Underside for the head of a rib erector, two per machine, twelve a year.

The head is a deep frame at the end of a boom. It has two 25 mm side plates, 310 mm apart over their outsides, and a 20 mm deck across the top. It is open below, and a cylinder works between the sides. Measured from the head's pivot, forward and up, the sides' lower edges run straight from (200, −390) to (1,080, −145). A front plate starts at 1,080. The deck's middle lies at +130.

A 1,000 kg rib held off to one side twists the head with up to 14 kN·m. Without a bottom, the frame would take that poorly. Rocks and rebound also come from below, and the cylinder should be shielded. Leave the space behind x = 200 open, where the boom's end moves.

A bottom plate turns the open frame into a closed box, which is what resists twist. At the front the box is smallest, about 285 × 280 mm between the plates' middles. There 14 kN·m gives 14,000,000 / (2 × 285 × 280) = 88 N/mm, or 9 MPa in a 10 mm plate. So 10 mm S355 is ample for twist and still takes knocks.

The lower edges are straight, so the plate is a plain rectangle, laser-cut, without a fold. The edges are 913 mm long and the plate 910, which leaves a little for the joint at the front plate.

It lies on the sides' lower edges. At 290 mm wide it stops 10 mm short of their outer faces on each side, and that step carries a fillet weld that can be laid from outside. The cylinder above it is covered from x = 200 forward, and the boom's end keeps its room behind that.

The model, in CadQuery:

```python
"""Head keel, drawn flat. X runs forward along the sides' lower edges, from the plate's rear edge at (200, -390) from the head's pivot; Y runs across the head, and Z = 0 is the middle of the plate's thickness."""

import math
import cadquery as cq

WIDE_PIN_GRIP = 310
HEAD_FRONT = 1080
HEAD_KEEL = (200, -390)
NOSE_H = 170

KEEL_END = (HEAD_FRONT, -NOSE_H / 2 - 60)
KEEL_T = 10

keel = cq.Workplane("XY").box(
    math.floor(math.dist(HEAD_KEEL, KEEL_END) / 10) * 10,
    WIDE_PIN_GRIP - 20,
    KEEL_T,
    centered=(False, True, True),
)

result = keel
```
